When a positioning stage loses control, this part must stop its carriage at either end of travel. It sits on a ledge of the base, round an abutment that spans 16 mm to each side of centre and from y = 25.5 to 43.5 mm; a delicate sensor sits inside the abutment, and a wall stands behind at y = 50. Steel stops of 10 mm diameter come from both sides at y = 34.5, between 1.5 and 13.5 mm above the ledge, and first contact must come with their axes 36 mm from centre. Other moving parts pass 9 mm above the ledge. The worst blow is a runaway of 25 N over 166 mm. Some 300 are needed a year, for clean-room air near 20 °C.

The blow is 25 N × 0.166 m = 4.2 J, and the sensor must feel none of it. Polyurethane of 90 Shore A takes such energy in a small volume. One flat piece serves both directions, and cutting it by water jet needs no mould at 300 a year. A laser would give off toxic fumes and leave soot on the edges.

A nose 15 mm long and 12 mm wide points each way, centred on the stops' line. Its tip is 31 mm from centre, so a stop of 5 mm radius touches at 36 mm. Each nose backs directly onto the side of the abutment, which takes the force.

The two noses are joined by legs 5 mm thick and a strip behind the abutment, with 0.3 mm of play to the wall. This hook keeps the piece in place along the travel, and adhesive holds it down. The sheet is 8 mm thick: 6.5 mm of it faces the stops, and 1 mm stays free below the passing parts.

The part in FreeCAD (millimetres):

```python
"""Bumper. 90 Shore A, hooked round the base's abutment."""

import FreeCAD as App
import Part
from FreeCAD import Vector


def pm(*sizes):
    return sorted({s * size for size in sizes for s in (-1, 1)})


SEAT_Y = 50
LEDGE_Y = 25.5
ABUTMENT_X, ABUTMENT_Y, NOSE_L, NOSE_W, BUMPER_T, BUMPER_PLAY = 16, 43.5, 15, 12, 8, 0.3
STOP_Y = 34.5


def span(u0, u1, v0, v1):
    """A block of the bumper's thickness, given by its edges."""
    return Part.makeBox(u1 - u0, v1 - v0, BUMPER_T, Vector(u0, v0, 0))


bumper = span(*pm(ABUTMENT_X + NOSE_L), STOP_Y - NOSE_W / 2, STOP_Y + NOSE_W / 2)
bumper = bumper.fuse(span(*pm(ABUTMENT_X + NOSE_L / 3), STOP_Y, SEAT_Y - BUMPER_PLAY)).removeSplitter()
bumper = bumper.makeFillet(1, [e for e in bumper.Edges if e.BoundBox.ZLength > BUMPER_T / 2])
bumper = bumper.cut(span(*pm(ABUTMENT_X), LEDGE_Y, ABUTMENT_Y))

result = bumper
Part.show(result)
```
